Inside a motor's rear cover, loose loops of wire lie close to the end of a shaft that turns at 6,000 r/min. Design a guard that keeps them off it.

The guard sits on the resolver's fixed body, a cylinder 26 mm across. Take the body's rear rim as datum. The rim is a flat ring from 22 to 26 mm in diameter. The shaft is 6 mm across and ends 1 mm behind the rim. The cover's inner wall is 8.8 mm behind it, and leads need part of that space. A plug lies along the body on one side, from radius 14.6 mm outward, ending 1 mm in front of the rim.

There's no thread or groove on the body to hold on to, and no load beyond the leads' own push. About 100 °C, dry. 10,000 a year.

With nothing to screw to, the cap grips the cylinder and is bonded there; the cover behind it stops it from coming off altogether. Glass-filled PA6 stands 100 °C under so small a load, insulates, and moulds in one shot.

The skirt reaches 6 mm down the body, with 0.25 mm of play on the diameter for adhesive and a mouth that opens slightly to let it start. Walls are 1.2 mm. Even at the mouth, where draft makes it widest, the skirt is 14.4 mm in radius, inside the plug's 14.6.

A step inside lands on the resolver's rim and sets the depth. From there the roof rises at 45° to 2.2 mm, so the shaft's end has 1.2 mm of air. The slope also gives the leads no sharp corner to rub on, and leaves more than 5 mm behind the cap for them.

The mould parts at the cap's mouth.

CAD program (build123d, mm):

```python
"""Resolver cap. Bonded on the resolver as far as its rim, which lies at z = 0; under the cover it can't come off."""

import math
from build123d import *

DRAFT = 1  # outside
LEAD_IN = 0.5
RESOLVER_PILOT = 25
RESOLVER_D = 26
GUARD_WALL, GUARD_GRIP, GUARD_ROOM, GUARD_PLAY = 1.2, 6, 2.2, 0.25  # a bonded cap keeps the leads off the shaft's end


def tan(degrees):
    return math.tan(math.radians(degrees))


def turned(points, mode=Mode.ADD):
    """Revolves an outline of (radius, z) about Z, in the part that is being built."""
    with BuildSketch(Plane.XZ) as outline:
        Polygon(*points, align=None)
    return revolve(outline.sketch, axis=Axis.Z, mode=mode)


bore, rim, wall = (RESOLVER_D + GUARD_PLAY) / 2, RESOLVER_PILOT / 2 - 1.5, GUARD_WALL
with BuildPart() as cap:
    turned([(0, GUARD_ROOM), (rim - GUARD_ROOM, GUARD_ROOM), (rim, 0), (bore, 0), (bore, -GUARD_GRIP / 2), (bore + 0.1, LEAD_IN - GUARD_GRIP), (bore + 0.4, -GUARD_GRIP),
            (bore + wall + GUARD_GRIP * tan(DRAFT), -GUARD_GRIP), (bore + wall, wall / 2), (bore + wall / 2, wall), (rim + wall / 2, wall), (rim - GUARD_ROOM + wall / 2, GUARD_ROOM + wall), (0, GUARD_ROOM + wall)])

result = cap.part
```
